Turning this piece by 90° opens or shuts a 16 mm flow passage at 138 bar. Two fixed seats bear on it from either side along the line, each with a concave face of 14.5 mm radius that touches between 16.6 and 22.6 mm diameter; pressure presses it on the downstream seat with 4.2 kN, and it must be free to shift that way when shut. A stem from above turns it with 8 N m through a tongue 4.9 mm thick and 15 mm long, whose foot is 11.5 mm above the centre and which lies across the line when open. It works wet in mildly corrosive fluid, and 8,000 are made a year.

The seats settle the outside: a 29 mm sphere, ground and polished so that it doesn't wear them. It is turned from 316 bar and bored 16 mm to match the line.

The bore's sharp rims would scrape the seats at every turn. Flat lands take them off, and at 16.6 mm across they just stay inside the seats' bores.

The tongue works in a 5 mm slot, open at both ends. When the valve is shut the slot lies along the line, so the ball can slide into the downstream seat. Its floor is 11.3 mm above centre, while the seats touch up to 11.29 mm. A deeper slot would run under the sealing face. That leaves 3.3 mm of metal over the bore, and a 2 mm hole through it vents the space round the ball when the valve is open.

The model, in CadQuery:

```python
"""Ball."""

from math import sqrt
import cadquery as cq

BORE_D, BALL_D, BALL_EDGE = 16, 29, 0.2
SLOT_W, SLOT_FLOOR, VENT_D = 5, 11.3, 2  # the slot runs out at the seats' outer edge
BALL_END = sqrt(BALL_D**2 - BORE_D**2) / 2

bore = cq.Workplane("XZ").circle(BORE_D / 2).extrude(BALL_D / 2, both=True)
lands = cq.Workplane("XY").box(BALL_D, 2 * (BALL_END - BALL_EDGE), BALL_D)
slot = cq.Workplane("XY", origin=(0, 0, SLOT_FLOOR)).box(BALL_D, SLOT_W, BALL_D, centered=(True, True, False))
vent = cq.Workplane("XY").circle(VENT_D / 2).extrude(SLOT_FLOOR)

ball = (
    cq.Workplane("XZ")
    .sphere(BALL_D / 2)
    .cut(bore)
    .intersect(lands)  # lands that cannot cut the seats
    .cut(slot)  # along the line when shut, so that the ball floats
    .cut(vent)  # vents the cavity
)

result = ball
```
